The front axle of a hand-led wagon swivels under a fixed carrier. This plate is welded to the carrier's underside. It is the upper sliding face, and it ends the steering at 45 degrees each way.

Datum: the swivel axis.
- Carrier: 5052 aluminium, flat over 192 mm across the wagon and 127 mm along it.
- A bush of 35.1 mm diameter comes down through the carrier on the axis, 5 mm into your plate.
- A plastic pad, 190 x 100 mm, slides on your lower face.
- Two 20 mm pins turn with the axle, 65 mm to the left and right of the axis. They reach 5 mm above the pad.
- If a front wheel jams under full drive, each pin pushes with 3.7 kN at the end of its travel.

Wet and gritty, -30 to 40 °C; 200 a year.

Two arc slots at 65 mm radius let the pins swing and stop them with their ends. They are 22 mm wide, 1 mm clear of the pin on each side. The slot's end centres lie at 44.1 degrees, so the pin touches at 45.

The plate is 6 mm thick. The pins reach in 5 mm and stay 1 mm clear of the carrier. At 3.7 kN the bearing pressure is 3,700 / (20 x 5) = 37 MPa. The slots' ends lie close to the plate's welded edge, where the heat softens 5052 from a yield of 190 MPa or so to about 65. That still leaves a factor of 65 / 37 = 1.8.

The outline is 190 x 127 mm. The slots reach 56 mm from the middle, so a plate only as deep as the pad would be cut open; this one keeps 7 mm outside them. The central hole is 35.5 mm, which clears the bush.

5052 welds well to the like carrier. Everything is a flat contour, so the laser cuts it complete.

CAD program (CadQuery, mm):

```python
"""Upper steering plate."""

import math
import cadquery as cq

BOLSTER_DEPTH = 127
PLATE_L = 190
PLATE_T = 6
PLATE_R = 10
BUSH_D = 35
LOCK = 45
STOP_D = 20
STOP_R = 65
STOP_PLAY = 1


def polar(r, angle, centre=(0, 0)):
    return centre[0] + r * math.cos(math.radians(angle)), centre[1] + r * math.sin(math.radians(angle))


sweep_angle = LOCK - math.degrees(STOP_PLAY / STOP_R)
slot_r = STOP_D / 2 + STOP_PLAY

plate = (
    cq.Workplane("XY")
    .box(PLATE_L, BOLSTER_DEPTH, PLATE_T, centered=(True, True, False))
    .edges("|Z")
    .fillet(PLATE_R)
    .faces(">Z")
    .workplane(origin=(0, 0, PLATE_T))
    .hole(BUSH_D + 0.5)
)

for middle in (0, 180):
    start, end = middle - sweep_angle, middle + sweep_angle
    slot = (
        cq.Workplane("XY")
        .moveTo(*polar(STOP_R + slot_r, start))
        .threePointArc(polar(STOP_R + slot_r, middle), polar(STOP_R + slot_r, end))
        .threePointArc(polar(slot_r, end + 90, polar(STOP_R, end)), polar(STOP_R - slot_r, end))
        .threePointArc(polar(STOP_R - slot_r, middle), polar(STOP_R - slot_r, start))
        .threePointArc(polar(slot_r, start - 90, polar(STOP_R, start)), polar(STOP_R + slot_r, start))
        .close()
        .extrude(PLATE_T)
    )
    plate = plate.cut(slot)

result = plate
```
